This is the hinge axle for the middle joint of a prosthetic finger; 2,400 a year.

The joint is a fork with two steel cheeks, 7.5 mm apart, with 4.0 mm holes. Between them turns a bronze bush of 4.02 mm bore. A sleeve with an M2.5 thread is already pressed into the outer 2.0 mm of the far cheek. Round each hole the outer face has a recess 5.6 mm across and 0.9 deep; the floors of the two recesses are 14.4 mm apart, which leaves each cheek 3.45 mm thick there. The sleeve's head, 5.2 mm across and 0.9 high, lies in the far recess, and the thread runs on through it.

The wearer grips keys on that face, so nothing may stand above it. A full grip loads the joint with about 300 N across the axle. Fitters reach it from one side only, and it must come out again for repair. Expect sweat.

It goes in from one side and must come out again, so the axle is a shoulder screw, turned from free-cutting stainless 303.

The main point is to keep the load off the thread. The shank is 3.98 mm across and runs 12.4 mm from the head until its shoulder stops on the sleeve. It passes right through the near cheek and the bush, and still bears for 1.25 mm in the far cheek after its chamfer. Half of 300 N there is 150 / (1.25 x 3.98) = 30 MPa. The M2.5 end only keeps the axle in. A relief groove behind the thread lets the shoulder seat fully.

The head is 5.2 mm across and 0.9 high, so it lies flush in the recess. A 2 mm hexagon socket goes 2.2 mm deep, through the head and into the shank, since the thin head alone would give a key little hold.

CAD program (build123d, mm):

```python
"""Axle."""

import math
from build123d import *

M2_5 = 2.5
AXLE_D = 4
AXLE_PLAY = 0.02
AXLE_HEAD = (5.2, 0.9)
AXLE_GRIP = 14.4
AXLE_NUT_L, AXLE_END, AXLE_KEY, AXLE_KEY_DEPTH, AXLE_RELIEF = 2, 0.9, 2, 2.2, (1.9, 1)
LEAD_IN = 0.3
DRILL_POINT = math.tan(math.radians(20))
BACK = Plane.XZ


def outline(points):
    """The face of a polygon, whichever way round its corners are listed."""
    points = list(points)
    area = sum(a[0] * b[1] - a[1] * b[0] for a, b in zip(points, points[1:] + points[:1]))
    return Face(Wire.make_polygon(points if area > 0 else points[::-1]))


def turned_part(profile):
    """The solid of a profile (radius, z) turned about Z."""
    with BuildPart() as part:
        with BuildSketch(BACK):
            add(outline(profile))
        revolve(axis=Axis.Z)
    return part.part


def relief(top, neck, width):
    """The groove in which a thread ends."""
    return turned_part([(neck / 2, top), (neck, top), (neck, top - width), (neck / 2, top - width)])


def axle_profile(grip, head):
    """A shoulder screw whose head bears on z = 0; the shoulder stops on its nut."""
    r, shoulder, end = (AXLE_D - AXLE_PLAY) / 2, AXLE_NUT_L - grip, -grip - AXLE_END
    return [(0, head[1]), (head[0] / 2 - LEAD_IN, head[1]), (head[0] / 2, head[1] - LEAD_IN), (head[0] / 2, 0), (r, 0), (r, shoulder + 0.2), (r - 0.2, shoulder), (M2_5 / 2, shoulder),
            (M2_5 / 2, end + LEAD_IN), (M2_5 / 2 - LEAD_IN, end), (0, end)]


def socket_screw(profile):
    """A turned screw with a hexagon socket in its head."""
    top = profile[0][1]
    floor = top - AXLE_KEY_DEPTH
    with BuildPart() as part:
        add(turned_part(profile))
        with BuildSketch(Plane.XY.offset(top)):
            RegularPolygon(AXLE_KEY / 2, 6, major_radius=False)
        extrude(amount=-AXLE_KEY_DEPTH, mode=Mode.SUBTRACT)
        add(turned_part([(0, floor), (AXLE_KEY / 2 - 0.025, floor), (0, floor - AXLE_KEY / 2 * DRILL_POINT)]), mode=Mode.SUBTRACT)
    return part.part


grip = AXLE_GRIP
head = AXLE_HEAD

with BuildPart() as part:
    add(socket_screw(axle_profile(grip, head)))
    add(relief(AXLE_NUT_L - grip, *AXLE_RELIEF), mode=Mode.SUBTRACT)

result = part.part
```
